Design the plate that closes the bottom of a leg cradle on an engine stand and carries a swivel caster. Datum: the caster's swivel axis, at the cheeks' lower edge.

The two cheeks are welded to its sides. They stand 54.7 mm apart at the cradle's mouth, 47 mm ahead, and 51.8 mm apart 158 mm behind. The lowered leg's underside is 8 mm above datum and must not touch anything. When the leg is raised to 95°, its tail corner arrives 158.3 mm behind the axis and 3.3 mm above datum; the leg must stop there.

The caster's 3 mm top plate, 48 × 72 mm, seats level with the cheeks' lower edge. Four M6 × 10 bolts with 0.5 mm spring washers hold it from below, 24 mm apart across and 54 mm along. The load is up to 2.94 kN, with the wheel trailing 21 mm in any direction. Quantity: 6,000 a year.

Three things settle this plate: the caster's load, the thread, and the 8 mm under the leg.

I use 6 mm S355. With the wheel trailing sideways, the 54 mm span sees 2,940 × 54 / 4 plus half of 2,940 × 21, about 71 N m. Over the caster plate's 72 mm length that is 163 MPa; a 4 mm plate would reach 368 and yield. Six millimetres also gives M6 six full turns of thread.

The plate sits flush with the cheeks' lower edge, which leaves 2 mm under the leg. The bolt tips stand 0.5 mm above it, still 1.5 mm clear.

The sides taper with the cheeks. The rear edge ends 158.3 mm behind the axis, where the tail corner meets it 2.7 mm below its top face. The outline is laser cut, and the four holes are tapped and masked before coating.

The model, in CadQuery:

```python
"""Cradle floor. Tapped M6; the origin is on the caster's axis."""

from math import cos, radians, sin, tan
import cadquery as cq

TUBE = 50
CHEEK_AT = 85
HINGE_AT = 185
MOUTH_AT = 418
LEG_TAIL, FOLD = 32, 95  # a raised leg leans back past centre, until its tail meets the cradle floor
FLARE = 0.4  # the cheeks open toward the mouth, so that the leg swings freely between them
FLOOR_T = 6  # flush with the cheeks' lower edge and clear of the leg, which its two pins alone place
FLOOR_AT = HINGE_AT + TUBE / 2 * sin(radians(FOLD)) - LEG_TAIL * cos(radians(FOLD))
CASTER_HOLES = (24, 54)
CASTER_INSET = 47  # swivel axis behind a leg's tip or a cradle's mouth
M6 = (6, 10, 4, 5.2, 6.4, 12, 0.5)


def half_gap(at):
    """From a leg's centre line to a cheek."""
    return TUBE / 2 + (at - CHEEK_AT) * tan(radians(FLARE))


rear, mouth = MOUTH_AT - CASTER_INSET - FLOOR_AT, -CASTER_INSET
result = (
    cq.Workplane("XY")
    .polyline([
        (half_gap(MOUTH_AT), mouth),
        (half_gap(FLOOR_AT), rear),
        (-half_gap(FLOOR_AT), rear),
        (-half_gap(MOUTH_AT), mouth),
    ])
    .close()
    .extrude(FLOOR_T)
    .faces(">Z")
    .workplane(origin=(0, 0, 0))
    .rarray(*CASTER_HOLES, 2, 2)
    .hole(M6[0])
)
```
